- Berries of up to 50 g drop onto a moving belt from just above it. This part guides them to the belt's middle and keeps them off its edge, one on each side.
- Measure from the belt's centre plane and its carrying face. Belt edge: 100 mm out. Cleat ends: 72.5 mm out, 25 mm high.
- The conveyor's side plate has its inner face 104 mm out and its top edge 35 mm up. This part is fixed to it.
- The straight run is 1,470 mm long. At one end the wall continues in a flat plate whose inner face is 75 mm out.
- The belt moves at 0.15 m/s.
- Juice and hosing; the surface touches food. Twelve a year.

Two jobs make two faces. An upright wall stands 75 mm out, flush with the plate that continues it and 2.5 mm clear of the cleats. Above it, a slope rises 12 mm over 27 mm to the side plate, about 24°, so a berry that lands wide rolls inward. The slope also roofs the belt's edge.

The wall starts 2 mm above the belt, close enough to hold back berries without rubbing. It is 18 mm high. The slope meets the side plate about 32 mm above the belt, under that plate's top edge, so nothing stands up to catch fruit.

I laser-cut it from 2 mm mild steel and fold it once. The fold keeps 1,470 mm of thin sheet straight, and it welds along the side plate. Stainless would be better against juice; painted steel can be welded and coated with the conveyor, but its paint must be approved for food.

CAD program (OpenSCAD, mm):

```openscad
/*
Trough skirt. Roofs the belt's edge and leads the falling berries between the cleats' ends.

x runs outward from the belt's centre plane; z = 0 is the wall's lower edge, 2 above the belt's carrying face.
*/

$fn = 96;

CLEAT = [145, 25, 5];
TAIL_DRUM = [3420, 736];
SIDE_IN = 104;
SIDE_JOINT = 1900;
SKIRT_X = CLEAT[0] / 2 + 2.5;
SKIRT_END = TAIL_DRUM[0] - 50;
HOOD = 2;

half = (SKIRT_END - SIDE_JOINT) / 2;

function polar(r, a) = r * [cos(a), sin(a)];

function arc(centre, r, from, to) =
    let (steps = ceil($fn * abs(to - from) / 360))
    [for (i = [0 : steps]) centre + polar(r, from + (to - from) * i / steps)];

// Sheet folded to the right at the middle point of an upright start; the inner radius is one thickness.
module fold(start, corner, end, sheet) {
    run = end - corner;
    normal = 90 + atan2(run[1], run[0]);
    centre = corner + sheet * [1, -tan((180 - normal) / 2)];

    polygon(concat(
        [start, start - [sheet, 0]],
        arc(centre, 2 * sheet, 180, normal),
        [end + polar(sheet, normal), end],
        arc(centre, sheet, normal, 180)
    ));
}

rotate([90, 0, 0])
    linear_extrude(height = 2 * half, center = true)
        fold([SKIRT_X + HOOD, 0], [SKIRT_X + HOOD, 18], [SIDE_IN, 30], HOOD);
```
